Inside a robot's wrist joint, one plate must hold two encoder heads, a brake solenoid and a bearing. Datum: the tops of three mounting posts, z = 0, on the joint's axis.

- Posts: M3, radius 31, at 60, 180 and 300°. On each, a 10 mm standoff screws the plate down and carries the circuit board. Dowels: 4 mm, radius 31, at 95 and 275°.
- Encoder rings of radius 16 have their faces at z = -3.8 and 6.3. The heads are 3.4 mm thick, sit at 120° and need 0.4 mm of air. Two M2 screws, 20.5 mm out along that line and 10 mm apart across it, clamp both.
- Bearing 10 x 15 x 4 on the axis, below z = 6.3.
- Solenoid at 240°, radius 22.5, foot at z = 3, two M2 screws 22.4 mm apart. Its 5 mm pin drops to catch a star whose top is at z = -8.8, and takes 550 N sideways at z = -9.5.
- A wire bundle is tied at 8°, beyond a circuit board's edge 26 mm from the axis; the board's underside is at z = 12.5.
- Room: radius 35; the shaft ends at z = -1.
- 18,000 a year.

The two air gaps set the plate: one head hangs from z = 0, the other stands at z = 2.5. Both seats are milled, so the gaps depend on machined faces and need no shims.

At 18,000 a year the rest is die-cast in A380: a 2 mm web with raised pads, a bearing hub, and a slender drafted post for the wire tie. The outline is drawn in to lobes, and the two at the dowels end 34.4 mm from the axis. Their corners reach radius 34.7, which leaves 0.3 mm of the room for the casting's tolerance. Ends only 0.3 mm further out would bring the corners to 34.96 and leave 0.04 mm, less than that tolerance. Outside the slot, 1 mm of metal stays.

The brake's blow decides the underside. A boss guides the pin down to z = -7.9, 0.9 mm above the star, so the 550 N acts only 1.6 mm beyond its support. A rib runs from the boss to the solenoid's screws. The dowel at 275°, next to the brake, stands in a close hole and takes the blow. The one at 95° stands in a slot, which keeps the angle without fighting the first.

CAD program (build123d, mm):

```python
"""Small encoder plate."""

import math
from functools import cache
from types import SimpleNamespace as Sizes
from build123d import *

LARGE = Sizes(
    name="Large", r=58, wall=3, end=-63.2, out=-70, port_r=57, shoulder=62, port_face=69.2, port_bore=39.9, blend=6,
    rim=(14, 28, 62.5), top=74, crown=2, edge=10,  # rim: its height opposite the port, at the sides and over the port
    seat=-31, floor=4, boss=11.5, boss_r=4, boss_from=50.5, gear_r=55, gear_circle=51, gear_screws=12, screw=4, gear_screw=30,
    flex=3, outer_ring=-52, inner_ring=-45, spline=-61, spline_r=42.5, pitch_r=31.75, cam=-53, cam_bore=15,
    out_circle=37, out_screws=16, out_screw=12, out_seat=-64.4, front_bearing=-61,
    stator_r=35, stack=22, stack_top=-4, winding=4, stator_rim=2, stator_bore=25.5, rotor_bore=20, lead_window=15,
    roof=1, bearing=(12.5, 18.5, 7), hub_top=10, shaft_bore=8, neck=11.2, ring_bore=10, shaft_nut=24,
    tube=7, tube_stock=15.875, tube_wall=2.1, tube_pitch=0.75, tube_nut=17, tube_bearing=(7.5, 10.5, 4), board_hole=9.5, bundle=3.7, grip_rise=22, seal_r=10.5,
    star_root=14.7, star_tip=35.5, spokes=2, star_hub=(15.5, 68, 13), spoke_root=(15.4, 8.3, 5), spoke_waist=(29, 4, 20),  # radius, angle or width, fillet
    pin_circle=34, ring_r=20, plate=22, web=3.5, post_circle=49, plate_dowels=(270, 90), standoff=25, board_r=53, board_flat=43,
    tube_plug=(-35.5, 4), port_plug=(27, 28), motor_plug=(25.5, -29.5), brake_plug=(2, -42),
    preload_spring=(1, 0.45), brake_spring=(4, 0.3),  # wave springs: nested turns and their strip
    rated=108, peak=150)
SMALL = Sizes(
    name="Small", r=38.5, wall=2.5, end=-49.5, out=-58.2, port_r=37.5, shoulder=42, port_face=49.2, port_bore=31.2, blend=7,
    rim=(6, 22, 42), top=56, crown=2.5, edge=11,
    seat=-26, floor=3, boss=8, boss_r=3.5, boss_from=29, gear_r=35, gear_circle=32, gear_screws=6, screw=3, gear_screw=20,
    flex=2.5, outer_ring=-40, inner_ring=-38.5, spline=-49, spline_r=25, pitch_r=17.75, cam=-45, cam_bore=10,
    out_circle=22, out_screws=6, out_screw=12, out_seat=-54.8, front_bearing=-51,
    stator_r=25, stack=8, stack_top=-12.5, winding=4, stator_rim=1.6, stator_bore=17.5, rotor_bore=13, lead_window=10,
    roof=-6.5, bearing=(8.5, 13, 5), hub_top=0, shaft_bore=5.5, neck=7.8, ring_bore=7, shaft_nut=17,
    tube=4.5, tube_stock=10.2, tube_wall=1.6, tube_pitch=0.5, tube_nut=11, tube_bearing=(5, 7.5, 4), board_hole=7.2, bundle=2.8, grip_rise=15, seal_r=7,
    star_root=11.3, star_tip=24, spokes=3, star_hub=(11.2, 41, 6), spoke_root=(10.5, 6.4, 4), spoke_waist=(20, 2.9, 20),
    pin_circle=22.5, ring_r=16, plate=12, web=2.5, post_circle=31, plate_dowels=(275, 95), standoff=20, board_r=34.8, board_flat=26,
    tube_plug=(-23, 3), port_plug=(14.5, 18), motor_plug=(15, -16.5), brake_plug=(5, -28),
    preload_spring=(3, 0.21), brake_spring=(3, 0.15),
    rated=11, peak=28)
POSTS = (60, 180, 300)  # angles of the mounting posts and their standoffs
STOCK = 0.5
BEARING_PLAY = 0.012
PIN_FREE = 0.03
PIN_FLOAT = 0.8
BOARD = 1.6
LOW_STANDOFF = 10
POST_R = 3.2
POST_SPOT = 8
CLEAR = {2: 2.4, 2.5: 2.7, 3: 3.4, 4: 4.5, 5: 5.5, 6: 6.6, 8: 8.5}
DOWEL = 4
DOWEL_LOBE = 3.4  # from a dowel's axis to the end of its lobe; the small plate's corners then reach 34.7 in a room of 35
HEAD_LENGTH = 13
HEAD_WIDTH = 15
HEAD_REACH = 8
HEAD_SCREWS = (4.5, 5)
HEAD_ANGLE = 120
SOLENOID = (11, 17, 20)
SOLENOID_SEAT = 3
SOLENOID_SCREWS = 11.2
BRAKE_ANGLE = 240
PIN = 5
PIN_LEVEL = 4.1
PLATE_PAD, PLATE_HUB, GUIDE_BOSS_R, PLATE_RIB, PLATE_DRAFT, HEAD_SPOT = 0.5, 3, 4.8, (5.6, 2.5), 3, 20
HEAT_BLOCK = (31.2, -13, 20, 15)
HEAT_BLOCK_RISE = 7.4
TIE_POST_R, TIE_POST_OUT, TIE_POST_RISE, TIE_ANGLE = 1.5, 2.9, 5, 8  # beside the board's flat edge
UP = (Align.CENTER, Align.CENTER, Align.MIN)
DOWN = (Align.CENTER, Align.CENTER, Align.MAX)


def polar(radius, degrees, z=0.0):
    return (radius * math.cos(math.radians(degrees)), radius * math.sin(math.radians(degrees)), z)


def section(points, plane=Plane.XZ):
    """A closed outline; on the default plane its points are (radius, z)."""
    clockwise = sum(a[0] * b[1] - b[0] * a[1] for a, b in zip(points, [*points[1:], points[0]])) < 0
    with BuildSketch(plane) as outline:
        Polygon(*(points[::-1] if clockwise else points), align=None)
    return outline.sketch


def drill(places, d, depth):
    """Holes that go down from each place, in the part being built."""
    with Locations(*places):
        Cylinder(d / 2, depth, align=DOWN, mode=Mode.SUBTRACT)


def pin_slot(place, d):
    """A slot that holds a dowel across the x of its place, and leaves it free along it."""
    with BuildSketch(Plane(place)) as slot:
        SlotCenterToCenter(PIN_FLOAT, d + PIN_FREE)
    return slot.sketch


def swung(x, y, degrees):
    c, s, _ = polar(1, degrees)
    return (x * c - y * s, x * s + y * c)


def rounded_outline(corners, plane=Plane.XY):
    """A polygon of (x, y, corner radius)."""
    with BuildSketch(plane) as outline:
        Polygon(*[c[:2] for c in corners], align=None)
        for radius in {c[2] for c in corners} - {0}:
            fillet([v for v in outline.vertices() if any(c[2] == radius and math.dist(c[:2], (v.X, v.Y)) < 0.01 for c in corners)], radius)
    return outline.sketch


def head_screws(j):
    return [swung(j.ring_r + HEAD_SCREWS[0], side * HEAD_SCREWS[1], HEAD_ANGLE) for side in (1, -1)]


def solenoid_screws(j):
    return [swung(j.pin_circle, side * SOLENOID_SCREWS, BRAKE_ANGLE) for side in (1, -1)]


def tie_post(j):
    return j.board_flat + TIE_POST_OUT


def plate_corners(j):
    lobes = sorted([*[(a, j.post_circle + POST_R, (-4.5, 4.5), 3) for a in POSTS], *[(a, j.post_circle + DOWEL_LOBE, (-4.5, 4.5), 3) for a in j.plate_dowels],
                    (HEAD_ANGLE, j.ring_r + HEAD_REACH, (-8, 9), 3), (BRAKE_ANGLE, j.pin_circle + 6.5, (-15,), 3), (TIE_ANGLE, tie_post(j) + 2.3, (-3.2, 3.2), 1.5)])
    x, y, length, width = HEAT_BLOCK
    block = [(x + length / 2 + 1.5, y - width / 2 - 2, 3), (x + length / 2 + 1.5, -2, 3)] if j is LARGE else []
    return [(*swung(r, side, a), corner) for a, r, sides, corner in lobes for side in sides] + block


def plate_dowels(j, z):
    """The dowel beside the brake stands in a hole and takes its blow; the other stands in a slot and keeps the encoders' zero."""
    return [Rot(0, 0, a) * Pos(j.post_circle, 0, z) for a in j.plate_dowels]


def motor_head_seat(j):
    return Rot(0, 0, HEAD_ANGLE) * Pos(j.ring_r + HEAD_REACH - HEAD_LENGTH / 2, 0)


def plate_screws(j, z):
    """Places of the three standoffs, the read heads' screws and the solenoid's screws."""
    return [[Pos(*at, z) for at in group] for group in ([swung(j.post_circle, 0, a) for a in POSTS], head_screws(j), solenoid_screws(j))]


def heat_block(z, grow=0.0):
    x, y, length, width = HEAT_BLOCK
    with BuildSketch(Plane.XY.offset(z)) as block:
        with Locations((x, y)):
            RectangleRounded(length + 2 * grow, width + 2 * grow, 2)
    return block.sketch


def guide_drop(j):
    return j.plate - j.hub_top - PIN_LEVEL


def plate_casting(j):
    """The encoder plate as cast: bearing hub, pads, tie post and heat block above; the brake pin's guide, and stock for the seats of posts and motor head, below."""
    face, hub, brake = j.web - PLATE_PAD, j.tube_bearing[1] + 2.2, Rot(0, 0, BRAKE_ANGLE) * Pos(j.pin_circle, 0)
    posts, heads, _ = plate_screws(j, face)
    with BuildPart() as plate:
        extrude(rounded_outline(plate_corners(j)), face)
        with Locations((0, 0, face)):
            Cone(hub + 0.2, hub, PLATE_PAD + PLATE_HUB, align=UP)
        with Locations(*posts, *heads):
            Cylinder(2.9, PLATE_PAD + STOCK, align=UP)
        with Locations(*plate_screws(j, 0)[0]):
            Cylinder(2.9, STOCK, align=DOWN)
        with BuildSketch(Plane(motor_head_seat(j))):
            RectangleRounded(HEAD_LENGTH - 1, HEAD_WIDTH - 1, 2)
        extrude(amount=-STOCK)
        with Locations(polar(tie_post(j), TIE_ANGLE, face)):
            Cone(TIE_POST_R + 0.5, TIE_POST_R, PLATE_PAD + LOW_STANDOFF + BOARD + TIE_POST_RISE, align=UP)
        with BuildSketch(Plane(brake)):
            RectangleRounded(SOLENOID[0], 2 * SOLENOID_SCREWS + 5.6, 2.5)
        extrude(amount=SOLENOID_SEAT)
        with BuildSketch(Plane(brake)):
            SlotCenterToCenter(2 * SOLENOID_SCREWS, PLATE_RIB[0], rotation=90)
        extrude(amount=-PLATE_RIB[1], taper=PLATE_DRAFT)
        with Locations(brake):
            Cone(GUIDE_BOSS_R - 0.4, GUIDE_BOSS_R, guide_drop(j), align=DOWN)
        if j is LARGE:
            extrude(heat_block(face, 0.4), PLATE_PAD + HEAT_BLOCK_RISE, taper=PLATE_DRAFT)
        add(plate_cores(j), mode=Mode.SUBTRACT)
        seat, top = j.tube_bearing[1] - STOCK, j.web + PLATE_HUB
        floor = top - j.tube_bearing[2] + STOCK
        revolve(section([(0, 0), (seat - 1.1, 0), (seat - 0.9, floor), (seat - 0.2, floor), (seat + 0.1, top), (0, top)]), Axis.Z, mode=Mode.SUBTRACT)
    return plate.part


def plate_cores(j):
    """What is cored from below."""
    with BuildPart() as cores:
        with Locations(polar(j.pin_circle, BRAKE_ANGLE, -guide_drop(j))):
            Cone(PIN / 2 - 0.3, PIN / 2 - 0.85, guide_drop(j) + SOLENOID_SEAT, align=UP)
        if j is LARGE:
            extrude(heat_block(0, -2.6), j.web + HEAT_BLOCK_RISE - 3, taper=PLATE_DRAFT + 0.5)
    return cores.part


def encoder_plate(j):
    top, (_, seat, width) = j.web + PLATE_HUB, j.tube_bearing
    posts, heads, _ = plate_screws(j, j.web + STOCK)
    with BuildPart() as plate:
        add(plate_casting(j))
        drill(plate_screws(j, 0)[0], POST_SPOT, STOCK)
        drill([motor_head_seat(j)], HEAD_SPOT, STOCK)
        drill(plate_dowels(j, j.web)[:1], DOWEL + PIN_FREE, j.web)
        extrude(pin_slot(plate_dowels(j, 0)[1], DOWEL), j.web, mode=Mode.SUBTRACT)
        drill(posts + heads, 6.5, STOCK)
        drill(posts, CLEAR[3], j.web + STOCK)
        drill(heads, CLEAR[2], j.web + STOCK)
        drill(plate_screws(j, SOLENOID_SEAT)[2], 2, SOLENOID_SEAT + PLATE_RIB[1])
        drill([Pos(polar(j.pin_circle, BRAKE_ANGLE, SOLENOID_SEAT))], PIN, SOLENOID_SEAT + guide_drop(j))
        drill([Pos(0, 0, top)], 2 * (seat + BEARING_PLAY), width)
        drill([Pos(0, 0, top)], 2 * seat - 2, top)
    return plate.part


@cache
def make_small_encoder_plate():
    return encoder_plate(SMALL)


result = make_small_encoder_plate()
```
